- Fixed core of a phone mount's turning head: it carries bearings, stator and a light board. Heights are from the device's underside, positions from the pan axis; the back is +y, at 90°.
- Below: a 1 mm circuit board, top at 25.4, on four plastic posts at (±18.3, ±8) with 1.6 mm pilot holes.
- Bearings 7 x 14 x 5 start at 31.4 and 40.9. Below them, a 12 mm clip slides onto the shaft sideways, its top at 30.25.
- Stator: bore 16.54, from 39 to 44, coils down to 37.8. Its lead plug needs a 5 mm passage at (0, -13.5), which then takes a rubber grommet, 8 mm across and made for a 1.5 mm panel.
- Rotor: radius 17.2, above 38.5.
- Light board: underside 36.4, M2 screws at radius 20.2, at 60°, 180°, 300°. Its 2.5 x 7.6 connector passes at radius 19.4, 125°.
- A turning lug, 20° wide, radius 18 to 19.9, reaches down to 41.7. From -90° it must stop after 160° either way.
- Housing: radius 24.1.
- Loads: 3.1 N m tilting, 50 N down. Indoors; 40,000 a year.

Bearings and stator must share one axis, while the flange, bosses and stop post need no such accuracy. So the piece is die cast in A380, and only the bearing bore with its lip, the stator seat and three M2 holes are machined, in one set-up.

The tube is 16.5 mm outside with a 14.02 mm bore for bonded bearings. Even the full tilting moment gives only 3100 N mm / 211 mm³ = 15 MPa there. A lip with a 12.8 mm hole carries the lower outer ring and ends at 30.5, so the clip slides in beneath it.

A 2 mm flange at 33.5 to 35.5 stays under the coils. Four hollow bosses run down to the board and clamp it on its posts, with the screw heads sunk inside. Three small bosses lift the light board to 36.4. A notch passes its connector.

The stop post stands at 90° and is 20° wide. With the lug's 20°, that leaves 160° each way. It rises to 45.3 and overlaps the lug by 3.6 mm.

CAD program (FreeCAD, mm):

```python
"""Motor base."""

import math

import FreeCAD as App
import Part
from FreeCAD import Vector

LIGHT_SCREW = (2, 4, 4, 1.6)
POSTS = [(sx * 18.3, sy * 8) for sx in (1, -1) for sy in (1, -1)]
MAIN_Z, BOARD_T = 24.4, 1
MOTOR_PLUG = (0, -8.2)
LIGHT_PLUG_R, LIGHT_PLUG_ANGLE = 19.4, 125
STRIP_PITCH = 2.54
SOCKET_H = 8.5
HEADER_H = 2.5
FLANGE_LOW, FLANGE_TOP, FLANGE_R = 33.5, 35.5, 24
LEAD_HOLE, LEAD_HOLE_D = (MOTOR_PLUG[0], MOTOR_PLUG[1] - 5.3), 5  # passes the plug of the stator
GROMMET_D = 8
GROMMET_T = 1.5
MOTOR_SEAT = 27.2  # under the screws' heads
BEARING = (7, 14, 5)  # 687
BEARING_SEAT = 14.02
LIP_LOW, BEARING_LOW, SPACER_H = 30.5, 31.4, 4.5
BEARING_HIGH = BEARING_LOW + BEARING[2] + SPACER_H
TUBE_TOP = BEARING_HIGH + BEARING[2]
LIP_D, TUBE_D = 12.8, 16.5
STATOR_Z = 39
PAN_STOP = 160  # each way; the controller keeps to 150
STOP_R, STOP_Z, STOP_LAP, STOP_DRAFT = (18, 19.9), 43.5, 1.8, 1.5
LIGHT_Z = MAIN_Z + BOARD_T + SOCKET_H + HEADER_H
LIGHT_SCREWS = [(20.2 * math.cos(math.radians(a)), 20.2 * math.sin(math.radians(a))) for a in (60, 180, 300)]


def cos(degrees):
    return math.cos(math.radians(degrees))


def tan(degrees):
    return math.tan(math.radians(degrees))


def outline(points):
    """A closed outline in the xz plane; a third number rounds that corner."""
    corners = [Vector(p[0], 0, p[1]) for p in points]
    bends = []
    for i, point in enumerate(points):
        corner = corners[i]
        if len(point) == 3:
            radius = point[2]
            back = (corners[i - 1] - corner).normalize()
            ahead = (corners[(i + 1) % len(corners)] - corner).normalize()
            half = back.getAngle(ahead) / 2
            start = corner + back * (radius / math.tan(half))
            middle = corner + (back + ahead).normalize() * (radius / math.sin(half) - radius)
            end = corner + ahead * (radius / math.tan(half))
            bends.append((start, middle, end))
        else:
            bends.append((corner,))
    edges = []
    for bend, following in zip(bends, bends[1:] + bends[:1]):
        if len(bend) == 3:
            edges.append(Part.Arc(*bend).toShape())
        edges.append(Part.LineSegment(bend[-1], following[0]).toShape())
    return Part.Wire(edges)


def turned(points):
    """Revolves a half section (radius, height) about the z axis."""
    return Part.Face(outline(points)).revolve(Vector(0, 0, 0), Vector(0, 0, 1), 360)


def peg(at, d, root, tip, draft):
    """A round boss, or the core of a hole: d across at its tip, and wider toward its root."""
    wide = d / 2 + abs(tip - root) * tan(draft)
    (low, r_low), (high, r_high) = sorted([(root, wide), (tip, d / 2)])
    return Part.makeCone(r_low, r_high, high - low, Vector(*at, low))


def rib(x0, x1, y0, y1, root, tip, draft):
    """A rectangular rib or pocket with the given sizes at its tip, and wider toward its root."""
    more = abs(tip - root) * tan(draft)
    ends = []
    for m, z in ((more, root), (0, tip)):
        corners = [(x0 - m, y0 - m), (x1 + m, y0 - m), (x1 + m, y1 + m), (x0 - m, y1 + m)]
        ends.append(Part.makePolygon([Vector(x, y, z) for x, y in corners + corners[:1]]))
    return Part.makeLoft(ends, True, True)


def stop_block(angle, root, tip):
    """Post and lug of the pan stop: together they take up what the axis cannot turn through."""
    half = (180 - PAN_STOP) / 2
    ends = []
    for z in (root, tip):
        more = (abs(z - tip) - abs(STOP_Z - tip)) * tan(STOP_DRAFT)
        corners = [(r, s * (r * tan(half) + more / cos(half))) for r, s in ((STOP_R[0] - more, -1), (STOP_R[1] + more, -1), (STOP_R[1] + more, 1), (STOP_R[0] - more, 1))]
        ends.append(Part.makePolygon([Vector(x, y, z) for x, y in corners + corners[:1]]))
    return Part.makeLoft(ends, True, True).rotated(Vector(0, 0, 0), Vector(0, 0, 1), angle)


def plug_notch():
    half = 1.5 * STRIP_PITCH + 0.6
    notch = rib(LIGHT_PLUG_R - 2.2, FLANGE_R + 2, -half, half, FLANGE_TOP, FLANGE_LOW, 4)
    return notch.rotated(Vector(0, 0, 0), Vector(0, 0, 1), LIGHT_PLUG_ANGLE)


def make_motor_base(machined=True):
    main_top = MAIN_Z + BOARD_T
    tube = [(TUBE_D / 2, STATOR_Z), (TUBE_D / 2, TUBE_TOP)] if machined else [(TUBE_D / 2 + 0.55, STATOR_Z + 0.3), (TUBE_D / 2 + 0.3, TUBE_TOP)]
    base = turned([(0, LIP_LOW), (8.45, LIP_LOW), (8.6, FLANGE_LOW, 0.8), (FLANGE_R - 0.1, FLANGE_LOW), (FLANGE_R, FLANGE_TOP), (9.35, FLANGE_TOP, 0.8), (9.25, tube[0][1]), *tube, (0, TUBE_TOP)])
    bosses, holes = [], []
    for at in POSTS:
        bosses.append(peg(at, 6.4, FLANGE_LOW, main_top, 2))
        holes.append(peg(at, 4.2, FLANGE_TOP, MOTOR_SEAT, 3))
        holes.append(peg(at, 2.5, MOTOR_SEAT, main_top, 3))
    for at in LIGHT_SCREWS:
        bosses.append(peg(at, 4.4, FLANGE_TOP, LIGHT_Z, 3))
        bosses.append(peg(at, 4.4, FLANGE_LOW, FLANGE_LOW - 1, 3))
    bosses.append(stop_block(90, FLANGE_TOP, STOP_Z + STOP_LAP))
    holes.append(peg(LEAD_HOLE, LEAD_HOLE_D, FLANGE_TOP, FLANGE_LOW, 4))
    holes.append(peg(LEAD_HOLE, GROMMET_D + 0.2, FLANGE_TOP + 1, FLANGE_LOW + GROMMET_T, 4))
    holes.append(plug_notch())
    if machined:
        bore = BEARING_SEAT / 2
        holes.append(turned([(0, 0), (LIP_D / 2, 0), (LIP_D / 2, BEARING_LOW), (bore, BEARING_LOW), (bore, TUBE_TOP - 0.3), (bore + 0.3, TUBE_TOP), (0, TUBE_TOP)]))
        for at in LIGHT_SCREWS:
            holes.append(Part.makeCylinder(LIGHT_SCREW[0] / 2, 10, Vector(*at, FLANGE_TOP - 5)))
    else:
        holes.append(peg((0, 0), LIP_D - 0.8, TUBE_TOP, LIP_LOW, 2.5))
    base = base.multiFuse(bosses).removeSplitter()
    for hole in holes:
        base = base.cut(hole)
    return base.removeSplitter()


result = make_motor_base()
Part.show(result)
```
